A 15 kV connector has a test point, where a detector shows whether the cable is live. This part picks up the voltage by capacitance and offers a face to the detector.

Distances are from the cable's axis, along the test point's own axis at right angles to it:
- Live rubber sleeve round the cable: 15 mm radius. Keep at least 6 mm of solid insulation to it, and at least 1 pF of coupling.
- Earthed well round the part: 28 mm bore; stay 2 mm clear.
- Contact face at 38 mm, standing on the insulation, which ends at 36. A rubber post 11 mm across presses on it.
- Insulating rubber, permittivity about 2.8, is injected round it under pressure; it must stay put in the mould and afterwards.
- 50,000 a year.

Almost no load and a round shape make this a turned part, and aluminium is cheap to cut and conducts well enough.

It is a spool 15.5 mm long, so its inner plate sits 22.5 mm from the cable's axis, 7.5 mm off the sleeve. The plate is 23 mm across, 2.5 mm clear of the well. As flat plates that would give 0.00885 × 2.8 × 415 / 7.5 = 1.4 pF. The sleeve curves away, so I estimate 1.0 to 1.1 pF, to be tested. The plate's buried edge is rounded by 2 mm because it faces live rubber.

Between the plate and the 2 mm outer flange is a 14 mm waist, 9.5 mm wide. Rubber fills it and locks the spool in. A 3 mm hole, 9 mm deep, in the contact face takes a peg that holds it in the mould.

The model, in CadQuery:

```python
"""Electrode. X runs outward along the test point's axis, from the plate's inner face, which sits 22.5 mm from the cable's axis."""

import cadquery as cq

SPOOL_L, SPOOL_R, WAIST_R, PLATE_T, PLATE_EDGE, FLANGE_T = 15.5, 11.5, 7, 4, 2, 2
PEG_D, PEG_L = 3, 9  # the electrode's hole for the mould's peg
DRILL_POINT = 0.3  # cone of a 118 degree drill, in diameters


def spool():
    """The outside of the electrode: the buried plate faces the live sleeve, and the flange lies bare under the rubber post."""
    return (
        cq.Workplane("XZ")
        .lineTo(0, SPOOL_R - PLATE_EDGE)
        .tangentArcPoint((PLATE_EDGE, SPOOL_R), relative=False)
        .lineTo(PLATE_T, SPOOL_R)
        .lineTo(PLATE_T, WAIST_R)
        .lineTo(SPOOL_L - FLANGE_T, WAIST_R)
        .lineTo(SPOOL_L - FLANGE_T, SPOOL_R)
        .lineTo(SPOOL_L, SPOOL_R)
        .lineTo(SPOOL_L, 0)
        .close()
        .revolve(360, (0, 0, 0), (1, 0, 0))
    )


peg_hole = (
    cq.Workplane("XZ")
    .polyline([
        (SPOOL_L, 0),
        (SPOOL_L, PEG_D / 2),
        (SPOOL_L - PEG_L, PEG_D / 2),
        (SPOOL_L - PEG_L - DRILL_POINT * PEG_D, 0),
    ])
    .close()
    .revolve(360, (0, 0, 0), (1, 0, 0))
)

result = spool().cut(peg_hole)
```
